- Holds a chain idler's bearing at the right distance from a 4 mm steel wall.
- On one side it meets the bearing's inner ring: 16 bore, 24 outside. On the other it meets the wall, 9.35 mm away.
- A pin of 15.96 mm passes through bearing and spacer. An M10 bolt pulls it toward the wall with up to 25 kN.
- The bolt runs in an 11 mm wide slot in the wall, and is moved along it to tighten the chain.
- The idler turns with a 40 mm body, whose face lies 3.15 mm behind the inner ring's.
- Chain oil, dust and damp. Two per robot, 100 a year.

The slot makes this more than a plain washer. A ring of 24 mm, like the bearing's, would have only about 120 mm² left on the wall once the slot is taken off. At 25 kN that is over 200 MPa, close to what the wall's mild steel stands.

At 36 mm outside, about 530 mm² bear, which brings it down to 47 MPa. The larger face doesn't rub on the idler, since the turning body lies 3.15 mm back.

The length is 9.35 mm, straight from the gap. The 16.1 mm bore slides over the pin, and all edges have 0.5 mm chamfers.

It is a few minutes' work on the lathe from S235 bar, zinc plated.

The model, in FreeCAD:

```python
"""Jockey spacer."""

import math
import FreeCAD as App
import Part
from FreeCAD import Vector

FRAME_X = 230
PLATE_T = 4
INSIDE_X = FRAME_X - PLATE_T
TOOTH_W = 9
SPROCKET_L = 35
SPROCKET_X = 177
JOCKEY_BEARING = (16, 40, 18.3)


def broken(points):
    """A profile of (r, z) corners; a third number is that corner's chamfer."""
    out = []
    for k, (r, z, *size) in enumerate(points):
        if not size:
            out.append((r, z))
            continue
        for other in (points[k - 1], points[(k + 1) % len(points)]):
            share = size[0] / math.dist((r, z), other[:2])
            out.append((r + (other[0] - r) * share, z + (other[1] - z) * share))
    return out


def half_section(points):
    """The face to revolve about z."""
    corners = [Vector(r, 0, z) for r, z in broken(points)]
    return Part.Face(Part.makePolygon(corners + corners[:1]))


def ring(bore, outside, length, edge=0.3):
    return [(bore / 2, 0, edge), (outside / 2, 0, edge), (outside / 2, length, edge), (bore / 2, length, edge)]


LONG_CHAIN_X = SPROCKET_X + SPROCKET_L - TOOTH_W / 2
JOCKEY_X = LONG_CHAIN_X - JOCKEY_BEARING[2] / 2
JOCKEY_SPACER = (JOCKEY_BEARING[0] + 0.1, 36, INSIDE_X - JOCKEY_X - JOCKEY_BEARING[2])
JOCKEY_SPACER_PROFILE = ring(*JOCKEY_SPACER, 0.5)

result = half_section(JOCKEY_SPACER_PROFILE).revolve(Vector(0, 0, 0), Vector(0, 0, 1), 360)
Part.show(result)
```
